Two posts at the rear of a field robot carry its implement mounts, which makes 200 a year. Measured from the deck's top face, a 35 mm square hitch tube meets the post's rear face centred 3 mm up and pulls back with 2,950 N. An 8 mm thick bracket, 60 mm high, meets the same face centred 193.5 mm up and 11.8 mm outboard of the hitch tube's axis, and pushes forward with 1,970 N. The 3 mm deck holds the post at its foot and a cross tie at its top. A cover closes on 12 mm wide foam squeezed to 2.8 mm against the post's outer side and top, along their front edges; its inner faces lie 22.8 mm outboard of the hitch axis and 223.5 mm above the deck. A rubber track runs 44 mm below the deck.

The post needs flat faces for two welded mounts and for foam, so I saw it from 40 × 40 × 2 mm square tube in S235 and coat it with the frame. Its sides need no further machining. But an open top would give the 12 mm foam only the front wall's 2 mm rim, and spray from the track could come up the bore to it. So a cap closes the top: a 3 mm plate in S235, 35 mm square with 3 mm corners, let in, welded all round and dressed flush. The tube's inner weld bead is filed back there first, so that the plate goes in. The foot stays open as a drain.

The bracket's outer face lies 15.8 mm from the axis. The tube's flat runs to 17 mm, so the bracket's full thickness lands on it. If the tie gave no help, the bracket's push would bend the post by 1,970 N × 193.5 mm = 381 Nm, about 108 MPa, which S235 bears.

The length is 250.7 mm. The top ends 2.8 mm under the roof for the foam. The foot reaches 30 mm below the deck: 15.5 mm past the hitch tube, which leaves room for its weld, and still 14 mm above the track.

CAD program (CadQuery, mm):

```python
"""Upright. Origin: the middle of its foot, 30 mm below the deck's top face. DECK_Z, ROOF_IN and the UPRIGHT heights are measured from the ground."""

import cadquery as cq

SKIN = 1.5
TUBE = 40
THIN_WALL, THIN_R = 2, 3
TOP_CAP_T = 3  # plate 35 mm square with 3 mm corners
DECK_Z = 380
HOOD_H = 225
FOAM_FITTED = 2.8
ROOF_IN = DECK_Z + HOOD_H - SKIN
UPRIGHT_LOW = 350
UPRIGHT_TOP = ROOF_IN - FOAM_FITTED


def rounded_bar(width, height, radius, length):
    return (
        cq.Workplane("XY")
        .rect(width, height)
        .extrude(length)
        .edges("|Z")
        .fillet(radius)
    )


upright = rounded_bar(TUBE, TUBE, THIN_R, UPRIGHT_TOP - UPRIGHT_LOW)

# the bore stops under the cap, drawn with the weld that joins it to the walls
bore = rounded_bar(
    TUBE - 2 * THIN_WALL,
    TUBE - 2 * THIN_WALL,
    THIN_R - THIN_WALL,
    UPRIGHT_TOP - UPRIGHT_LOW - TOP_CAP_T,
)

result = upright.cut(bore)
```
